Shelves of up to 600 kg ride on a robot's flat aluminium table and must not slide when it brakes at 1 m/s² or turns the shelf. We need the layer between them.

The table is 717 mm in diameter. Eight countersunk screws, heads 18 mm across and flush, lie on a 340 mm circle. They are undone whenever the table comes off for service, and the layer should survive that. In the middle, a camera looks up through a pane in a 150.6 mm recess, which must stay clear.

The table's top is 270 mm above the floor and the waiting shelf's underside at 300 mm. Keep at least 20 mm between shelf and layer. Expect dust and some oil from the floor. Yearly need: 400.

Braking at 1 m/s² needs a friction of only 0.1, which rubber on a painted or steel shelf gives with margin even when dusty. I choose NBR because it stands oil.

The pad is a ring, 676 mm outside and 230 mm inside, so it keeps well away from the camera's pane. Its area is about 315,000 mm², and 5,886 N on that is 0.02 MPa, so the rubber hardly compresses under an even load. At 5 mm thick it leaves 25 mm under the shelf.

Eight 20 mm holes sit over the table's screws. A key reaches them with the pad in place, so it can be bonded down for good and need not be peeled off at service. A flat ring with round holes is die cut from sheet in one go, without a mould.

CAD program (build123d, mm):

```python
"""Top pad. z = 0 is its underside, on the table's top, 270 mm above the floor."""

import math
from build123d import *

def sin(degrees):
    return math.sin(math.radians(degrees))


def cos(degrees):
    return math.cos(math.radians(degrees))


def bolt_circle(d, count, start=0):
    return [(d / 2 * cos(start + 360 * k / count), d / 2 * sin(start + 360 * k / count)) for k in range(count)]


PAD_T = 5
PAD_R = 338
PAD_IN = 115
PAD_HOLE = 20
OUTER_BOLTS = bolt_circle(340, 8, 22.5)


def disc(d, z0, z1, points=((0, 0),), mode=Mode.ADD, plane=Plane.XY):
    with Locations(*[plane.location * Pos(x, y, (z0 + z1) / 2) for x, y in points]):
        Cylinder(d / 2, abs(z1 - z0), mode=mode)


def holes(d, z0, z1, points=((0, 0),), plane=Plane.XY):
    disc(d, z0, z1, points, Mode.SUBTRACT, plane)


with BuildPart() as pad:
    disc(2 * PAD_R, 0, PAD_T)
    holes(2 * PAD_IN, 0, PAD_T)
    holes(PAD_HOLE, 0, PAD_T, OUTER_BOLTS)

result = pad.part
```
